- Engine cover of a ride-on roller, opened by hand to 55° about its nose. 50 a year; sun, rain and engine heat.
- Datum: x forward from mid-wheelbase, y left, z from the ground.
- Frame edge below it: z 785 to x 150, rising to z 916 at x 494, then level. Frame sides at y ±550.
- Hinge pins: x 1173, z 918, y ±260; two M8 screws each, 56 mm apart and 30 mm above the pin.
- Latch: 12 mm bolt entering the rear wall at y 0, z 1357, through a striker plate with two M6 screws, 56 mm apart and 8 mm below the bolt.
- Handles: one on each skirt, with two M6 screws 150 mm apart, centred on x 208, z 932.
- Radiator: x 150 to 590, out to y −457, top z 1321; it needs air from the side. Steel grilles are screwed on with M6.
- Gas spring, 400 N: bracket on the left flank at x 870, four M8 screws at 84 × 70 mm.
- Driver looks over it: stay below z 1450.

Fifty a year is too few for an injection mould, and glass fibre means hand work on each piece. PC-ABS sheet formed over one tool suits both. The sheet starts at 9.5 mm and is drawn to about 4.15 mm. Bare PC-ABS turns brittle in the sun, so the hood is painted.

The tool pulls upwards, so every wall leans. The skirts have 2.6° of draft, and above z 975 the flanks lean in by 10°. Beside the radiator's top corner that still leaves 18 mm. Edges have a 45 mm radius, where a sharp corner would thin the sheet.

A router trims the rim 3 mm above the frame edge and cuts a window of about 345 × 288 mm in each flank. The M6 grille screws pass through 9 mm holes: over 380 mm and 50 K, the plastic grows about 1.1 mm more than the steel grille, and must be free to slide. The roof slopes from about z 1410 at the rear to the nose, below the sight limit. It also has a 16 mm hole at x 480, which a blind rubber grommet closes against the rain.

CAD program (build123d, mm):

```python
"""Hood."""

import functools
import math
from build123d import *

FRAME_Y = 550
FRONT_WAIST = 785
FRONT_TOP = 916
NOSE_X = 1165
HOOD_R, HOOD_T, HOOD_GAP, EDGE_BEND = 45, 4.15, 3, 60  # the wall is 9.5 mm sheet, thinned in forming
HOOD_BACK, HOOD_Y, HOOD_CREASE, HOOD_LEAN, HOOD_DRAFT, HOOD_TAPER_X = 18, 540, 975, 10, 2.6, 945
HOOD_TOP = [(-40, 1412), (812, 1357, 300), (NOSE_X - 6, 1092, 110), (NOSE_X + 10, 740)]
HOOD_EDGE = [(-60, FRONT_WAIST), (150, FRONT_WAIST), (494, FRONT_TOP), (1300, FRONT_TOP)]
GRILLE_SCREWS = [(184, 20), (368, 24), (549, 29), (544, 185), (539, 341), (350, 359), (169, 377), (175, 200)]
GRILLE_PLAY_D = 9
HANDLE_X = 208
HANDLE_Z = 932
HANDLE_SPAN = 150
HINGE_Z = FRONT_TOP + 2
HINGE_Y = 260
STRUT_PAD_AT = (870, 170)
HOOD_PLUG_X = 480
HOOD_PLUG_HOLE = 16
BULKHEAD_TOP = 1335
LATCH_UP = 22
CLEAR = {2.5: 2.9, 3: 3.4, 4: 4.5, 5: 5.5, 6: 6.6, 8: 9, 10: 11, 12: 13.5, 16: 17.5, 20: 22}


def sin(a):
    return math.sin(math.radians(a))


def cos(a):
    return math.cos(math.radians(a))


def tan(a):
    return math.tan(math.radians(a))


def grid(a, b, u=0, v=0):
    return [(u + i * a, v + j * b) for i in (-1, 1) for j in (-1, 1)]


HINGE_SCREWS = [(-28, 30), (28, 30)]
STRUT_SCREWS, STRIKER_SCREWS = grid(42, 35), [(-28, -8), (28, -8)]


def side(y=0):
    """Sketch x and z; the normal points to the right of the machine."""
    return Plane.XZ.offset(-y)


def outline(points, plane=Plane.XY):
    """A face through (u, v) or (u, v, corner radius)."""
    if sum(a[0] * b[1] - b[0] * a[1] for a, b in zip(points, [*points[1:], points[0]])) < 0:
        points = points[::-1]
    corners, edges = [], []
    for i, p in enumerate(points):
        here = Vector(*p[:2])
        if len(p) < 3 or not p[2]:
            corners.append([here])
            continue
        a, b = ((Vector(*q[:2]) - here).normalized() for q in (points[i - 1], points[(i + 1) % len(points)]))
        half = a.get_angle(b) / 2
        corners.append([here + a * (p[2] / tan(half)), here + (a + b).normalized() * (p[2] / sin(half) - p[2]), here + b * (p[2] / tan(half))])
    for corner, following in zip(corners, [*corners[1:], corners[0]]):
        if len(corner) == 3:
            edges.append(Edge.make_three_point_arc(*corner))
        if (corner[-1] - following[0]).length > 1e-6:
            edges.append(Edge.make_line(corner[-1], following[0]))
    return plane * Face(Wire(edges))


def strip(path, t, r):
    """The section of a bent sheet, which lies to the left of path; r is the inner radius."""
    near, far = [], []
    for i, p in enumerate(path):
        a = (Vector(*path[max(i, 1)]) - Vector(*path[max(i, 1) - 1])).normalized()
        b = (Vector(*path[i + 1]) - Vector(*p)).normalized() if i < len(path) - 1 else a
        off, turn = Vector(-a.Y - b.Y, a.X + b.X) * (t / (1 + a.dot(b))), a.cross(b).Z
        radii = (0, 0) if abs(turn) < 1e-9 else (r + t, r) if turn > 0 else (r, r + t)
        near.append((*p, radii[0]))
        far.append((p[0] + off.X, p[1] + off.Y, radii[1]))
    return near + far[::-1]


def rod(a, b, d, r=0):
    way = Vector(b) - Vector(a)
    bar = Solid.make_cylinder(d / 2, way.length, Plane(a, z_dir=way))
    return bar.fillet(r, bar.edges().filter_by(GeomType.CIRCLE)) if r else bar


def holes(plane, spots, d, depth):
    """Holes from the plane along its normal, or against it for a negative depth."""
    add([rod(plane.from_local_coords((u, v, 0)), plane.from_local_coords((u, v, depth)), d) for u, v in spots], mode=Mode.SUBTRACT)


HOOD_FLANK = Plane((0, -HOOD_Y, HOOD_CREASE), x_dir=(1, 0, 0), z_dir=(0, -cos(HOOD_LEAN), sin(HOOD_LEAN)))
HOOD_SKIRT = Plane((0, -HOOD_Y, HOOD_CREASE), x_dir=(1, 0, 0), z_dir=(0, -cos(HOOD_DRAFT), sin(HOOD_DRAFT)))


@functools.cache
def hood_core():
    """The hood's faces, each moved inward by the radius of its edges."""
    r = HOOD_R
    top = strip([q[:2] for q in HOOD_TOP[::-1]], r, 0)[len(HOOD_TOP):]
    top = [(x, z, q[2] - r if len(q) > 2 else 0) for (x, z, _), q in zip(top, HOOD_TOP)]
    core = Solid.extrude(outline([(top[0][0], 600), *top, (top[-1][0], 600)], side(600)), (0, -1200, 0))
    taper, corner = Vector(HOOD_Y - 455, -(NOSE_X - HOOD_TAPER_X), 0).normalized(), Vector(-215, -34, 0).normalized()
    faces = [((0, -HOOD_Y, HOOD_CREASE), Vector(0, -1, 0), HOOD_DRAFT), ((0, -HOOD_Y, HOOD_CREASE), Vector(0, -1, 0), HOOD_LEAN),
             ((HOOD_TAPER_X, -HOOD_Y, HOOD_CREASE), taper, HOOD_DRAFT), ((HOOD_TAPER_X, -HOOD_Y, HOOD_CREASE), taper, HOOD_LEAN), ((HOOD_BACK, -320, FRONT_WAIST), corner, HOOD_DRAFT)]
    faces += [((x, -y, z), Vector(n.X, -n.Y, 0), a) for (x, y, z), n, a in faces] + [((HOOD_BACK, 0, FRONT_WAIST), Vector(-1, 0, 0), HOOD_DRAFT)]
    for at, way, lean in faces:
        normal = way * cos(lean) + Vector(0, 0, sin(lean))
        core = core.split(Plane(Vector(at) - normal * r, z_dir=normal), Keep.BOTTOM)
    return core


@functools.cache
def hood_body(out):
    """The hood's outer shape, grown by out."""
    return offset(hood_core(), HOOD_R + out, kind=Kind.ARC, mode=Mode.PRIVATE).solid()


def hood_band(low, high):
    """All that lies between two heights above the frame's top edge."""
    edge = [(x, z, EDGE_BEND * (0 < i < 3)) for i, (x, z) in enumerate(HOOD_EDGE)]
    upper = [(x, z + high, r) for x, z, r in edge] if high else [(-60, 1600), (1300, 1600)]
    return Solid.extrude(outline([(x, z + low, r) for x, z, r in edge] + upper[::-1], side(700)), (0, -1400, 0))


def mirrored(plane):
    """The plane's place on the left of the machine; its first axis then points back."""
    o, n = plane.origin, plane.z_dir
    return Plane((o.X, -o.Y, o.Z), x_dir=-plane.x_dir, z_dir=(n.X, -n.Y, n.Z))


NOSE_LEAN = math.degrees(math.atan2(HOOD_TOP[3][0] - HOOD_TOP[2][0], HOOD_TOP[2][1] - HOOD_TOP[3][1]))
HOOD_NOSE = Plane((HOOD_TOP[3][0] - (HINGE_Z - HOOD_TOP[3][1]) * tan(NOSE_LEAN), 0, HINGE_Z), x_dir=(0, 1, 0), z_dir=(cos(NOSE_LEAN), 0, sin(NOSE_LEAN)))
HOOD_WINDOW = [(193, 36, 10), (538, 36, 10), (528, 324, 10), (184, 324, 10)]
WINDOW_CUT = [(u, HOOD_CREASE + v * cos(HOOD_LEAN), r) for u, v, r in HOOD_WINDOW]
HANDLE_HOLES = [(HANDLE_X + s * HANDLE_SPAN / 2, HANDLE_Z - HOOD_CREASE) for s in (-1, 1)]
HOOD_HINGE_HOLES = [(s * HINGE_Y + u, v) for s in (-1, 1) for u, v in HINGE_SCREWS]
LATCH_Z, LATCH_HOLE = BULKHEAD_TOP + LATCH_UP, 14
HOOD_REAR = Plane((HOOD_BACK + (LATCH_Z - FRONT_WAIST) * tan(HOOD_DRAFT), 0, LATCH_Z), x_dir=(0, -1, 0), z_dir=(-1, 0, 0))
HOOD_BACK_WALL = Plane(HOOD_REAR.origin, x_dir=(0, -1, 0), z_dir=(-cos(HOOD_DRAFT), 0, sin(HOOD_DRAFT)))
ROOF_WAY = (Vector(HOOD_TOP[1][0], 0, HOOD_TOP[1][1]) - Vector(HOOD_TOP[0][0], 0, HOOD_TOP[0][1])).normalized()
HOOD_ROOF = Plane(Vector(HOOD_TOP[0][0], 0, HOOD_TOP[0][1]) + ROOF_WAY * ((HOOD_PLUG_X - HOOD_TOP[0][0]) / ROOF_WAY.X), x_dir=ROOF_WAY, z_dir=ROOF_WAY.cross(Vector(0, 1, 0)))
STRUT_FLANK = Plane(Location(mirrored(HOOD_FLANK)) * Pos(-STRUT_PAD_AT[0], STRUT_PAD_AT[1]))

with BuildPart() as p:
    add(hood_body(0))
    add(hood_body(-HOOD_T), mode=Mode.SUBTRACT)
    add(hood_band(HOOD_GAP, None), mode=Mode.INTERSECT)
    extrude(outline(WINDOW_CUT, side()), FRAME_Y, both=True, mode=Mode.SUBTRACT)
    for s, flank, skirt in ((1, HOOD_FLANK, HOOD_SKIRT), (-1, mirrored(HOOD_FLANK), mirrored(HOOD_SKIRT))):
        holes(flank.offset(5), [(s * u, v) for u, v in GRILLE_SCREWS], GRILLE_PLAY_D, -20)
        holes(skirt.offset(5), [(s * u, v) for u, v in HANDLE_HOLES], CLEAR[6], -20)
    holes(HOOD_NOSE.offset(5), HOOD_HINGE_HOLES, CLEAR[8], -20)
    holes(HOOD_REAR.offset(10), [(0, 0)], LATCH_HOLE, -40)
    holes(HOOD_BACK_WALL.offset(5), STRIKER_SCREWS, CLEAR[6], -20)
    holes(STRUT_FLANK.offset(5), STRUT_SCREWS, CLEAR[8], -20)
    holes(HOOD_ROOF.offset(5), [(0, 0)], HOOD_PLUG_HOLE, -20)

result = p.part
```
